Stacked 92 mm high, these sheets form the wound stator and the outer wall of a two-phase stepper motor, so 5.49 million are needed a year. All sizes run from the motor's axis. The rotor has 50 teeth and turns in a bore finished to Ø50, with neighbouring poles a quarter tooth pitch apart. Each of eight coils takes 9.2 mm radially and up to 5.8 mm on either side of its pole, over 0.37 mm of insulation, and a needle lays its 1.1 mm wire from the bore. The outline must stay within 86 mm square and leave room for Ø10 bolt heads at (±34.8, ±34.8). M4 screws pass at (−38.3, 24.5) and its quarter turns. At 1,000 rpm the flux alternates at 833 Hz, and the stack takes 8.5 N·m.

Flux at 833 Hz calls for thin silicon steel, here 0.5 mm M400-50A, and millions of sheets a year call for a progressive die.

Eight poles at 45° stand 6.25 rotor pitches apart, which gives the quarter-pitch shift. The stems are 10 mm wide. The yoke carries half a stem's flux and is about 5.4 mm thick along the flat sides. Each shoe has six teeth at 6.9°, a little off the rotor's 7.2°, so they don't all line up at once. The gaps between them are 2 mm wide and 1.8 mm deep. A 3.3 mm slot mouth lets the needle in.

The corners step in by 14 mm for the bolt heads. There are eight Ø4.5 holes for four screws, so the steel is alike on both sides of every corner. Eight half-sheared pegs, Ø2.5 and 0.25 mm high, lock each sheet to the next. They lie behind the poles, where stem and yoke meet.

CAD program (CadQuery, mm):

```python
"""Stator sheet."""

from math import cos, radians, sin, sqrt
import cadquery as cq

SIDE = 85.8
RECESS = 14
RECESS_R = 6.5
CORNER_R = 3.5
SEAM_AT, SEAM_WIDTH, SEAM_DEPTH = 16, 3, 0.2  # shallow notches in each sheet, which make lines along the stack
TIE_AT = (-38.3, 24.5)
TIE_HOLE = 4.5
SHEET_T = 0.5
PEG_D, PEG_HEIGHT, PEG_GRIP = 2.5, 0.25, 0.02  # half-sheared interlocks
POLES, POLE_TEETH, POLE_PITCH = 8, 6, 6.9
BORE = 50
YOKE, STEM, SHOE_BACK, SLOT_MOUTH = 37.5, 10, 27.6, 3.3
SLOT_R, SLOT_END_R = 0.8, 3
GAP_WIDTH, GAP_POINT, GAP_R = 2, 2.8, 0.5  # a tooth gap is a vee with a rounded root
STATOR_PEG_CIRCLE = 77
POLE_ANGLE = 360 / POLES


def turned(x, y, angle):
    """The point (x, y) turned about the motor's axis."""
    a = radians(angle)
    return x * cos(a) - y * sin(a), x * sin(a) + y * cos(a)


FRONT_TIES = [turned(*TIE_AT, 90 * k) for k in range(4)]
REAR_TIES = [(-x, y) for x, y in FRONT_TIES]


def rounded(corners):
    """A closed outline through corners (x, y, radius)."""
    outline = cq.Workplane("XY")
    points = [cq.Vector(x, y) for x, y, _ in corners]
    for i, (x, y, r) in enumerate(corners):
        corner = points[i]
        back = (points[i - 1] - corner).normalized()
        ahead = (points[(i + 1) % len(points)] - corner).normalized()
        half_cos = sqrt((1 + back.dot(ahead)) / 2)
        half_sin = sqrt((1 - back.dot(ahead)) / 2)
        start = corner + back * (r * half_cos / half_sin) if r else corner
        outline = outline.lineTo(start.x, start.y) if i else outline.moveTo(start.x, start.y)
        if r:
            middle = corner + (back + ahead).normalized() * (r / half_sin - r)
            finish = corner + ahead * (r * half_cos / half_sin)
            outline = outline.threePointArc((middle.x, middle.y), (finish.x, finish.y))
    return outline.close()


def body_corners(side):
    """The square with recessed corners and seam notches."""
    half, step = side / 2, side / 2 - RECESS
    notch = [(-SEAM_WIDTH / 2, 0), (-SEAM_WIDTH / 4, SEAM_DEPTH), (SEAM_WIDTH / 4, SEAM_DEPTH), (SEAM_WIDTH / 2, 0)]
    quarter = [(half - deep, at + along, 0) for at in (-SEAM_AT, SEAM_AT) for along, deep in notch]
    quarter += [(half, step, CORNER_R), (step, step, RECESS_R), (step, half, CORNER_R)]
    return [(*turned(x, y, 90 * k), r) for k in range(4) for x, y, r in quarter]


def open_slot():
    """A winding slot that lies along +x, from behind one shoe round the yoke to the other, with its mouth into the bore."""
    half = POLE_ANGLE / 2
    stem, inner = STEM / 2, BORE / 2 - 1
    root = (SHOE_BACK - stem * sin(radians(half))) / cos(radians(half))
    side = [
        (inner, -SLOT_MOUTH / 2, 0),
        (SHOE_BACK, -SLOT_MOUTH / 2, 0),
        (*turned(root, stem, -half), SLOT_R),
        (*turned(YOKE, stem, -half), SLOT_R),
    ]
    return side + [(YOKE / cos(radians(half)), 0, SLOT_END_R)] + [(x, -y, r) for x, y, r in reversed(side)]


def tooth_gap(radius, over=0.2):
    """The gap between two teeth on +x, cut outward from that radius."""
    wide = GAP_WIDTH / 2 * (1 + over / GAP_POINT)
    return [(radius - over, -wide, 0), (radius + GAP_POINT, 0, GAP_R), (radius - over, wide, 0)]


def ring(tool, angles):
    """Copies of a tool, turned about the motor's axis."""
    return cq.Compound.makeCompound([tool.rotate((0, 0, 0), (0, 0, 1), angle).val() for angle in angles])


STATOR_GAP_ANGLES = [POLE_ANGLE * k + POLE_PITCH * (i - (POLE_TEETH - 2) / 2) for k in range(POLES) for i in range(POLE_TEETH - 1)]
STATOR_PEG_SPOTS = [turned(STATOR_PEG_CIRCLE / 2, 0, POLE_ANGLE * k) for k in range(POLES)]

slot = rounded(open_slot()).extrude(SHEET_T)
gap = rounded(tooth_gap(BORE / 2)).extrude(SHEET_T)
bore = cq.Workplane("XY").circle(BORE / 2).extrude(SHEET_T)
ties = cq.Workplane("XY").pushPoints(FRONT_TIES + REAR_TIES).circle(TIE_HOLE / 2).extrude(SHEET_T)

sheet = (
    rounded(body_corners(SIDE))
    .extrude(SHEET_T)
    .cut(bore)
    .cut(ring(slot, [POLE_ANGLE * (k + 0.5) for k in range(POLES)]))
    .cut(ring(gap, STATOR_GAP_ANGLES))
    .cut(ties)
)

sockets = cq.Workplane("XY").pushPoints(STATOR_PEG_SPOTS).circle(PEG_D / 2).extrude(PEG_HEIGHT)
pegs = (
    cq.Workplane("XY", origin=(0, 0, SHEET_T))
    .pushPoints(STATOR_PEG_SPOTS)
    .circle((PEG_D + PEG_GRIP) / 2)
    .extrude(PEG_HEIGHT)
)

result = sheet.cut(sockets).union(pegs)
```
